The robot's last moving piece carries the spray gun. Depths count from the tool face.

The face follows ISO 9409-1-63-4-M6: pilot 80 h8, recess 40 H7, a 6 H7 dowel hole and four M6 threads on a 63 circle. Users also fit 8 mm brackets with six M6x14 screws evenly spaced on that circle.

Behind it is a bearing whose inner ring begins at depth 16, with a 20 bore and six M3 threads on a 28 circle. That ring is 41 across; the fixed outer ring round it begins at depth 16 too. A hub on its far side sends two 4 mm dowels, on a 13 circle, into the bore from depth 20.2 to 15.2. Their position tolerance to the hub's pilot is 0.02, measured across the zone.

The fixed housing ends at depth 10. A 4 mm hole in its end, 41 from the axis toward -x, takes the gauge pin for the axis's zero. Its lip seal, for a 70 shaft, fills depths 10 to 14 and must last in paint dust. Peak torque is 34 N m, with a 5 kg gun. We make 300 a year.

The seal's lip wants a hard, smooth track and the threads want tough steel. C45 gives both: I turn the flange, harden only the 70 mm track by induction, and grind it.

The disc is 80 across and 9 thick, which leaves 1 mm to the housing. Six bracket threads and four standard ones share two places, so eight are enough. They are 7 deep, and a bracket screw engages 6. The tap drill stops at depth 9, where the track begins, so it doesn't undercut the hardened band. It must finish flat-ended: a pointed 5 mm drill would reach 10.5.

Six M3 screws of class 12.9, sunk below the 40 mm recess, clamp the flange to the bearing. Friction carries 6 × 3.8 kN × 0.15 × 14 mm = 48 N m against 34, and the dowels are the reserve.

Pilot and dowels could fight each other. So the pilot is 19.98 in the 20 bore and the dowel holes are 4.06 H9, with a position tolerance of 0.02 to the pilot. At worst 4.03 would be too little: a 4 m6 dowel may measure 4.012, which would leave 0.018, while the hub's 0.02 and as much for my own holes can need 0.04. Holes of 4.06 leave 0.048. A small groove in the rim serves for zeroing.

The part in CadQuery (millimetres):

```python
"""Tool flange. z = 0 is the wrist centre; the tool face lies at z = -156, and depths count from there toward +z."""

import math
import cadquery as cq

PITCH = {6: 1}
CLEAR = {3: 3.4}
TAP_DRILL = {6: 5}
RUN_OUT = 2  # pitches of drilled hole under a blind thread
LEAD_IN = 0.5


def polar(radius, angle, x=0, y=0):
    return x + radius * math.cos(math.radians(angle)), y + radius * math.sin(math.radians(angle))


def circle_of(count, across, start=0):
    return tuple(polar(across / 2, start + k * 360 / count) for k in range(count))


FLANGE_Z = -156  # wrist centre to the tool face
ROLLER_BORE = 20
ROLLER_Z = -140
ROLLER_IN_SPOTS = circle_of(6, 28)
HUB_D = 38
TOOL_PILOT = 4
HUB_DOWELS = circle_of(2, 13)
TOOL_PILOT_D = ROLLER_BORE - 0.02
TOOL_DOWEL_BORE = 4.06  # H9, position tolerance 0.02 to the pilot: takes up what the holes of hub and flange stray
A6_ZERO = (-41, 0)
TOOL_D, TOOL_T, TOOL_RECESS, TOOL_RECESS_H, TOOL_CIRCLE, TOOL_TURN, TOOL_SINK = 80, 9, 40, 6, 63, 20, 3.5
TOOL_SPOTS, TOOL_SPARE, TOOL_DOWEL = circle_of(6, TOOL_CIRCLE, TOOL_TURN), circle_of(2, TOOL_CIRCLE, TOOL_TURN + 90), (polar(TOOL_CIRCLE / 2, TOOL_TURN + 45),)
TOOL_SEAL_D = 70
TOOL_THREAD = 7  # the tap's drill ends in the flange's rim, short of the hardened track


def drill(d, spots, depth, z=FLANGE_Z, way=-1):
    """Cutters for round holes, sunk from a face at height z that looks along way * z."""
    face = cq.Plane(origin=(0, 0, z), xDir=(1, 0, 0), normal=(0, 0, way))
    return cq.Workplane(face).pushPoints(spots).circle(d / 2).extrude(-depth)


# tool plate with its recess; both rims of the tool face are broken
flange = (
    cq.Workplane("XY", origin=(0, 0, FLANGE_Z))
    .circle(TOOL_D / 2)
    .extrude(TOOL_T)
    .cut(cq.Workplane("XY", origin=(0, 0, FLANGE_Z)).circle(TOOL_RECESS / 2).extrude(TOOL_RECESS_H))
    .faces("<Z or >Z").edges().chamfer(LEAD_IN)
)

# seal land, hub seat and pilot
for d, low, high, edge in (
    (TOOL_SEAL_D, FLANGE_Z + TOOL_T, ROLLER_Z - 1, LEAD_IN),
    (HUB_D, ROLLER_Z - 1, ROLLER_Z, 0.3),
    (TOOL_PILOT_D, ROLLER_Z, ROLLER_Z + TOOL_PILOT, LEAD_IN),
):
    step = cq.Workplane("XY", origin=(0, 0, low)).circle(d / 2).extrude(high - low)
    flange = flange.union(step.faces(">Z").edges().chamfer(edge))

result = (
    flange
    # tool
    .cut(drill(6, TOOL_SPOTS + TOOL_SPARE, TOOL_THREAD))
    .cut(drill(TAP_DRILL[6], TOOL_SPOTS + TOOL_SPARE, TOOL_THREAD + RUN_OUT * PITCH[6]))
    # dowel
    .cut(drill(6, TOOL_DOWEL, 6))
    # bearing screws and their seats
    .cut(drill(6, ROLLER_IN_SPOTS, TOOL_SINK, z=FLANGE_Z + TOOL_RECESS_H))
    .cut(drill(CLEAR[3], ROLLER_IN_SPOTS, ROLLER_Z - FLANGE_Z - TOOL_RECESS_H, z=FLANGE_Z + TOOL_RECESS_H))
    # zero groove: a 4 mm gauge pin in the housing's hole lies in it only at the axis's zero
    .cut(drill(4, (A6_ZERO,), TOOL_T))
    # hub dowels
    .cut(drill(TOOL_DOWEL_BORE, HUB_DOWELS, 5.5, z=ROLLER_Z + TOOL_PILOT, way=1))
)
```
